Design the rear wall of a cabinet's mains unit. It closes a folded tray of 1.9 mm steel, 440 mm wide, with outer bend radii of 3.8 mm. Datum is the unit's centre line, 128 mm above the tray's underside and 124 mm below its top; x is seen from the front.

The wall holds these bought parts, at (x, z):
- main breaker at (160, 60): boss 57 x 36.5 mm through the wall, six M3 threads 5 mm deep at x = 141, 160 and 179, 26.2 mm above and below its middle
- mains inlet at (160, -40): body 51.5 mm, M3 threads 33 mm to each side
- control connector, M22, at (85, 70)
- snap-in strip of six outlets, each 24.5 x 31.5 mm, at z = 70, every 40 mm from x = -170 to 30

The M3 screws are 6 mm long. Plugs are pushed and pulled by hand, and the wall must be earthed through the tray. 40 a year.

Everything that plugs in at the back pushes or pulls on this wall, and it has to be one conductor with the tray. A flat steel plate welded round the tray's end does both.

It uses the tray's 1.9 mm gauge, so both edges heat alike in the weld. That gauge also leaves 6 - 1.9 = 4.1 mm of each M3 screw in the 5 mm threads of breaker and inlet. The corners have a 3.8 mm radius and follow the tray's outer bends.

Laser cutting suits 40 a year with this mix of round and square openings. They are 0.3 to 0.6 mm larger than the bodies that pass them, enough for the powder coat and for fitting by hand. The breaker's three poles share one opening of 57.6 x 37 mm. Each outlet has its own, so 15 mm bars remain between them to take the push of a plug.

The plate is coated together with the welded tray.

CAD program (FreeCAD, mm):

```python
"""Power back."""

import FreeCAD as App
import Part
from FreeCAD import Vector

CHASSIS = 1.9
CLEAR = {2: 2.4, 2.5: 2.9, 3: 3.4, 4: 4.5, 5: 5.5, 6: 7, 8: 9, 10: 11, 12: 14, 16: 18}  # clearance holes by thread
SEAM = 0.5
FRONT_GAP = 0.4
POWER_X = 220
POWER_Z0 = -128
POWER_Z1 = 124
POLE = 19.05
BREAKER_SCREW = 26.2
BREAKER_BOSS = 36.5
INLET_AT = (160, -40)
INLET_D = 52
INLET_SCREWS = (-33, 33)
MAIN_AT = (160, 60)
CONTROL_AT = (85, 70)
STRIP_AT, REAR_OUTLETS, REAR_OUTLET = (-70, 70), range(100, -101, -40), (25, 32)
CONNECTOR_D = 22


def pole_screws(poles, x=0, z=0):
    return [(x + (k - (poles - 1) / 2) * POLE, z + end * BREAKER_SCREW) for k in range(poles) for end in (-1, 1)]


def power_back_screws():
    return pole_screws(3, *MAIN_AT) + [(INLET_AT[0] + u, INLET_AT[1]) for u in INLET_SCREWS]


def block(x, z, width, height, radius=0):
    """Block through the sheet, centred on x and z, with its corners rounded."""
    box = Part.makeBox(width, CHASSIS, height, Vector(x - width / 2, 0, z - height / 2))
    if radius:
        box = box.makeFillet(radius, [e for e in box.Edges if e.BoundBox.YLength > CHASSIS / 2])
    return box


def disc(x, z, radius):
    """Cylinder through the sheet at x and z."""
    return Part.makeCylinder(radius, CHASSIS, Vector(x, 0, z), Vector(0, 1, 0))


back = block(0, (POWER_Z0 + POWER_Z1) / 2, 2 * POWER_X, POWER_Z1 - POWER_Z0, 2 * CHASSIS)

cuts = [
    block(*MAIN_AT, 3 * POLE + FRONT_GAP, BREAKER_BOSS + SEAM),
    disc(*INLET_AT, INLET_D / 2),
    disc(*CONTROL_AT, CONNECTOR_D / 2 + 0.15),
]
cuts += [block(STRIP_AT[0] + x, STRIP_AT[1], *REAR_OUTLET, 2) for x in REAR_OUTLETS]  # IEC 60320 sheet F
cuts += [disc(x, z, CLEAR[3] / 2) for x, z in power_back_screws()]

result = back.cut(cuts)
Part.show(result)
```
